- This is one of two elastic rings that centre a skateboard truck's hanger and resist the rider's lean.
- Datum: the floor of the hanger's seat; height measured toward the deck.
- Seat: 25 mm across, with a lip 2 mm high.
- Far end: a steel cup washer whose floor stands at 14 mm once the truck is tightened. It is 24.2 mm across inside, with a 2 mm corner radius.
- A 9.53 mm kingpin passes through. The hanger tilts up to 30° each way relative to it.
- The ring must still be squeezed by 0.8 mm when the board is level.
- 35 Nm of tilting moment, shared with the second ring and a metal stop.
- Rain, grit, summer and winter.
- Annual need: 40,000.

This ring is the truck's return spring, so it needs a material that takes large, repeated one-sided squeeze and recovers. I cast it in polyurethane rubber of about 90A hardness and cure it in a multi-cavity mould.

Its free height is 14.8 mm. Tightened to 14 mm it is squeezed 0.8 mm, about 5%, so the hanger has no slack at centre.

I keep it nearly cylindrical to put as much rubber as possible under the tilting seat. It is 24.5 mm across in the 25 mm seat and 24 mm in the 24.2 mm cup, and that slight taper also lets it leave the mould. The cup end has a 2 mm rounded edge to match the washer's corner.

The bore is 9.6 mm at the cup, close on the kingpin, and opens to 10 mm at the seat, the end that moves with the hanger.

CAD program (CadQuery, mm):

```python
"""Barrel bushing."""

import cadquery as cq

BUSHING_D = 24.5
BUSHING_BORE = 9.6
BARREL_H = 14
PRELOAD = 0.8
CUP_R = 2
height = BARREL_H
outer_d = BUSHING_D - 0.5

top = height + PRELOAD
bushing = (
    cq.Workplane("XZ")
    .polyline([
        (BUSHING_BORE / 2 + 0.2, 0),
        (BUSHING_D / 2, 0),
        (outer_d / 2, top),
        (BUSHING_BORE / 2, top),
    ])
    .close()
    .revolve(360, (0, 0, 0), (0, 1, 0))
    .faces(">Z")
    .edges(cq.selectors.RadiusNthSelector(-1))
    .fillet(CUP_R)
)

result = bushing
```
